- Job: close and stiffen the front of a small humanoid robot's chest, and be its face to the class.
- Datum: the seat plane is x = 0 (forward positive), y = 0 the middle, z = 0 the lower edge of the chest.
- It seats on the front edges of two decks, each 2 mm thick: the lower one 58 mm wide at z 0 to 2, the upper one 66 mm wide at z 39 to 41.
- At each end of the upper deck a 2 mm flange slants outward and down to z 34.2. Its front edge lies in the seat plane too, so nothing behind that plane may run up into it.
- Pilots for 2 mm tapping screws, 5.2 mm deep, with heads 3.8 mm across and 1.7 high: y ±16 at z 2.5, and y ±19.5 at z 38.8.
- Between the decks, servo cases come up to 5 mm behind the seat plane.
- The robot may fall flat on it: 1 kg at 100 g, about 1,000 N.
- 6,000 a year, for dry classrooms.

A fall on the chest is the load that matters, so the plate lies directly on both deck edges. Spread over them, it is 1,000 / (2 × 58 + 2 × 66) = 4 MPa. The screw heads stand about 1 mm proud, though, and meet a flat desk first: 250 N on the 7.5 mm² under each head is 33 MPa, close to what ABS takes, so this needs a drop test. The plate is ABS, 2 mm thick, injection moulded and gated at its lower edge.

It is 73 mm wide at the shoulders and 41 mm high, and narrows to 58 mm at the waist. A 1.7 mm rim runs back from it between the decks and stiffens the free middle. The rim is 4.5 mm deep, which stays 0.5 mm in front of the servos.

The four screw holes are recessed to leave 1.4 mm of plastic under each head. A 6 mm screw then goes 4.6 mm into its 5.2 mm pilot. The upper two recesses, 4 mm across, open through the plate's top edge at their full width: closed, they would leave a lip of only 0.2 mm there, which won't mould cleanly.

The face has a window, vent slots and decorative lines 1 mm wide. The lines are only 0.6 mm deep, so 1.4 mm of wall remains under them.

The part in CadQuery (millimetres):

```python
"""Chest plate. Here the seat plane is x = 17, and the lower edge z = 33.5."""

import math
import cadquery as cq

WAIST_Z = 33
WALL = 2
STEEP = 1
GROOVE_W, GROOVE_DEEP = 1, 0.6  # panel lines
VENT = (7.2, 2.6)
CLEAR = 2.2
WELL = 4.4
MARK, MARK_OFF = 1.8, 4  # the small arrowheads beside the screws
CHEST_FRONT = 17
CHEST_LOW = WAIST_Z + 0.5
CHEST_TOP = 74.5
CHEST_OUTLINE = [(33.5, CHEST_TOP), (36.7, 61.5), (29, 48.5), (29, CHEST_LOW)]
CHEST_RIM = (12.5, 39, 66)  # back edge, lower and upper end
TOP_SCREWS, LOW_SCREWS = [(y, 72.3) for y in (-19.5, 19.5)], [(y, 36) for y in (-16, 16)]
CHEST_VENTS = [(0, 57.1), (0, 44.7), *((y, z) for y in (-18.3, 18.3) for z in (57.1, 51.6))]
CHEST_WINDOW = (23, 5, (0, 50.8))
CHEST_SLITS = [[(26, 62), (27.5, 62), (29.8, 53.5), (27, 50.3), (26, 51)], *([(25.2, z - 0.8), (27.2, z - 0.8), (27.2, z + 0.8), (25.2, z + 0.8)] for z in (38.5, 41.8))]
CHEST_DIMPLES = [[(31, 70), (32.8, 70), (33.9, 65.6), (31.8, 65.6)], [(0, 33), (2.1, 33), (1, 38.5), (0, 38.5)]]
CHEST_LINES = [[(30, 48.6), (10.5, 45), (8.4, 33)]]
CHEST_PULSE = [(-30.5, 75), (-19, 65), (-8.5, 65), (-5.5, 73), (-2, 60.5), (0, 66), (4.5, 66)]
PLATE_SEAT = 1.4
FAR = 100


def polar(radius, degrees):
    return radius * math.cos(math.radians(degrees)), radius * math.sin(math.radians(degrees))


def flipped(points):
    return [(-u, v) for u, v in points]


def whole(half):
    """A symmetric outline from its right half."""
    return [*half, *(p for p in flipped(half[::-1]) if p[0])]


def paired(shapes):
    return [*shapes, *map(flipped, shapes)]


def shifted(points, distance, closed=False):
    """Moves a path to its right (a clockwise outline inward), with mitred corners."""
    across = []
    for (u0, v0), (u1, v1) in zip(points, [*points[1:], *(points[:1] if closed else [])]):
        length = math.hypot(u1 - u0, v1 - v0)
        across.append(((v1 - v0) / length, (u0 - u1) / length))
    before = [across[-1] if closed else across[0], *across]
    after = [*across, across[-1]]
    moved = []
    for (u, v), a, b in zip(points, before, after):
        mitre = distance / (1 + a[0] * b[0] + a[1] * b[1])
        moved.append((u + (a[0] + b[0]) * mitre, v + (a[1] + b[1]) * mitre))
    return moved


def lines(*paths):
    """Panel lines: strips of even width along the paths, with mitred corners."""
    return [shifted(path, GROOVE_W / 2) + shifted(path, -GROOVE_W / 2)[::-1] for path in paths]


def marks(*spots):
    """Arrowheads that point at screws: (u, v) of the screw, and the direction in which the mark lies."""
    outlines = []
    for u, v, way in spots:
        outline = []
        for r, w in ((MARK_OFF - MARK / 2, 0), (MARK_OFF + MARK / 2, MARK / 2), (MARK_OFF + MARK / 2, -MARK / 2)):
            (du, dv), (eu, ev) = polar(r, way), polar(w, way + 90)
            outline.append((u + du + eu, v + dv + ev))
        outlines.append(outline)
    return outlines


def seat(x):
    return cq.Workplane("YZ", origin=(x, 0, 0))


def pad(outline, start, end):
    return seat(start).polyline(outline).close().extrude(end - start)


def drafted(outline, start, end, taper):
    """A block from start to end along x, whose walls lean in toward the end."""
    narrow = shifted(outline, abs(end - start) * math.tan(math.radians(taper)), closed=True)
    first = [cq.Vector(start, y, z) for y, z in outline]
    last = [cq.Vector(end, y, z) for y, z in narrow]
    loops = [first, last]
    for i in range(len(first)):
        loops.append([first[i - 1], first[i], last[i], last[i - 1]])
    faces = [cq.Face.makeFromWires(cq.Wire.makePolygon(loop, close=True)) for loop in loops]
    return cq.Workplane(obj=cq.Solid.makeSolid(cq.Shell.makeShell(faces)))


def make_chest_plate():
    face, plan, screws = CHEST_FRONT + WALL, whole(CHEST_OUTLINE), [*TOP_SCREWS, *LOW_SCREWS]
    back, low, high = CHEST_RIM

    # Side rims
    rim = drafted(plan, CHEST_FRONT, back, STEEP)
    rim = rim.cut(drafted(shifted(plan, 1.7, closed=True), back, CHEST_FRONT, STEEP))
    rim = rim.intersect(
        cq.Workplane("XZ")
        .polyline([(back, low + 0.2), (face, low), (face, high), (back, high - 0.2)])
        .close()
        .extrude(FAR, both=True)
    )

    plate = pad(plan, CHEST_FRONT, face).union(rim)

    # Panel lines, dimples and arrowheads
    arrows = marks(*((y, z, 0 if y > 0 else 180) for y, z in screws))
    for outline in [*lines(*paired(CHEST_LINES), CHEST_PULSE), *paired(CHEST_DIMPLES), *arrows]:
        plate = plate.cut(pad(outline, face - GROOVE_DEEP, face))

    # Openings
    width, height, centre = CHEST_WINDOW
    plate = plate.cut(seat(CHEST_FRONT).pushPoints(CHEST_VENTS).rect(*VENT).extrude(WALL))
    plate = plate.cut(seat(CHEST_FRONT).pushPoints([centre]).rect(width, height).extrude(WALL))
    for outline in paired(CHEST_SLITS):
        plate = plate.cut(pad(outline, CHEST_FRONT, face))
    plate = plate.cut(seat(CHEST_FRONT).pushPoints(screws).circle(CLEAR / 2).extrude(WALL))

    # The upper two recesses open through the top edge, where a lip would be too thin to mould.
    recess = seat(CHEST_FRONT + PLATE_SEAT)
    plate = plate.cut(recess.pushPoints(screws).circle((WELL - 0.4) / 2).extrude(WALL - PLATE_SEAT))
    recess = seat(CHEST_FRONT + PLATE_SEAT)
    plate = plate.cut(
        recess.pushPoints([(y, z + 3) for y, z in TOP_SCREWS]).rect(WELL - 0.4, 6).extrude(WALL - PLATE_SEAT)
    )
    return plate


result = make_chest_plate()
```
